Grit and falling castings must be kept off the rail and the gear rack on the side of a robot track. Please design the strip that covers them; we use 600 a year.

Measure from the centre line of the beam's top face. The beam is 100 wide and 2,700 long, and has five M6 threads on that line at 640 pitch, centred. A plate closes each end of the beam and stands 3 mm above its top. The rack's outer face is 89 mm out, and its top is 24 mm below the beam's top. The moving carriage passes on two sides: its side plate 126 mm out, and its top plate 17 mm above the beam. The strip carries no load but its own weight and what falls on it.

The carriage leaves a narrow path, so the cover is one sheet with a single fold. I choose 3 mm stainless steel 304: grit would soon scrape paint off a surface that is swept every day.

The top runs from the beam's inner edge to 122 mm out, which leaves 4 mm to the side plate. There it folds down, and the lip ends 21 mm below the beam's top. Its inner face is 30 mm outside the rack, so what slides off falls clear of the teeth.

At 3 mm thick it lies flush with the end plates. A low button head adds 3.3 mm, and nearly 11 mm remain under the carriage's top plate.

The length is 2,696 mm, 2 mm short at each end. The holes are 8 mm for M6 screws, which takes up the spread between five holes over 2.5 m.

CAD program (build123d, mm):

```python
"""Rail cover."""

import math
from build123d import *

BEAM_LENGTH = 2700
BEAM_X = 210
BEAM_W = 100
STATIONS = [640 * k for k in range(-2, 3)]
SHEET = 3
COVER_EDGE, COVER_LIP = 332, 24


def prism(outline, z0, z1, at=Plane.XY, mode=Mode.ADD, taper=0):
    extrude(at.offset(z0) * outline, abs(z1 - z0), dir=at.z_dir * math.copysign(1, z1 - z0), taper=taper, mode=mode)


def folded(path, t, r, z0, z1, at):
    """Sheet of thickness t along a centre line in the plane, bent to the inside radius r."""
    with BuildSketch() as strip:
        with BuildLine():
            FilletPolyline(*path, radius=r + t / 2)
        trace(line_width=t)
    prism(strip.sketch, z0, z1, at)


COVER_SPOTS = [(0, y) for y in STATIONS]
COVER_PATH = [(-BEAM_W / 2, SHEET / 2), (COVER_EDGE - BEAM_X - SHEET / 2, SHEET / 2), (COVER_EDGE - BEAM_X - SHEET / 2, SHEET - COVER_LIP)]

with BuildPart() as cover:
    folded(COVER_PATH, SHEET, SHEET, 2 - BEAM_LENGTH / 2, BEAM_LENGTH / 2 - 2, Plane.XZ)
    with Locations(*COVER_SPOTS):
        Hole(4)

result = cover.part
```
